A strip of bait sachets enters a drone's dispenser over a free-running plastic roller. This part carries the roller between two side plates and keeps the plates apart at that end.

- The roller's bore is 8.1 mm and runs over almost the full width. It turns at low speed, without grease.
- The side plates must stand 80 mm apart, face to face. They are 3 mm thick, with one 4.5 mm hole each, in line, for M4.
- A jammed strip pulls the roller with up to 105 N, square to its axis.
- The plates come off for repair, from outside.
- Bait dust, damp air, showers. 40 a year.

The part is a plain bar that works as axle and spacer at once. It is 8 mm in diameter and 80 mm long. The plates are screwed hard against its ends, so its length alone sets their distance.

If the whole 105 N acted at mid-span, the bending moment would be 2.1 N m. Over 50 mm³ that is 42 MPa, and the bar would sag by about 0.03 mm, which is less than the roller's play of 0.1 mm.

Each end has an M4 thread 9 mm deep, so either plate comes off from outside. The axle is turned from stainless 303, which cuts and taps cleanly, and is passivated against damp bait dust. Small chamfers of 0.3 mm let the roller slip on without scoring its bore.

CAD program (OpenSCAD, mm):

```openscad
// Entry axle.

$fn = 96;

INNER_W = 80;
SIDE_IN = INNER_W / 2;
AXLE_D = 8;
AXLE_THREAD = 9;
THREAD_BORE_D = 4;
CHAMFER = 0.3;
eps = 0.01;

// A cylinder along z, centred, with both rims chamfered.
module chamfered_rod(d, h, c) {
    rotate_extrude()
        polygon([
            [0, -h / 2],
            [d / 2 - c, -h / 2],
            [d / 2, -h / 2 + c],
            [d / 2, h / 2 - c],
            [d / 2 - c, h / 2],
            [0, h / 2]
        ]);
}

difference() {
    chamfered_rod(AXLE_D, INNER_W, CHAMFER);
    for (s = [0, 1])
        mirror([0, 0, s])
            translate([0, 0, SIDE_IN - AXLE_THREAD])
                cylinder(d = THREAD_BORE_D, h = AXLE_THREAD + eps);
}
```
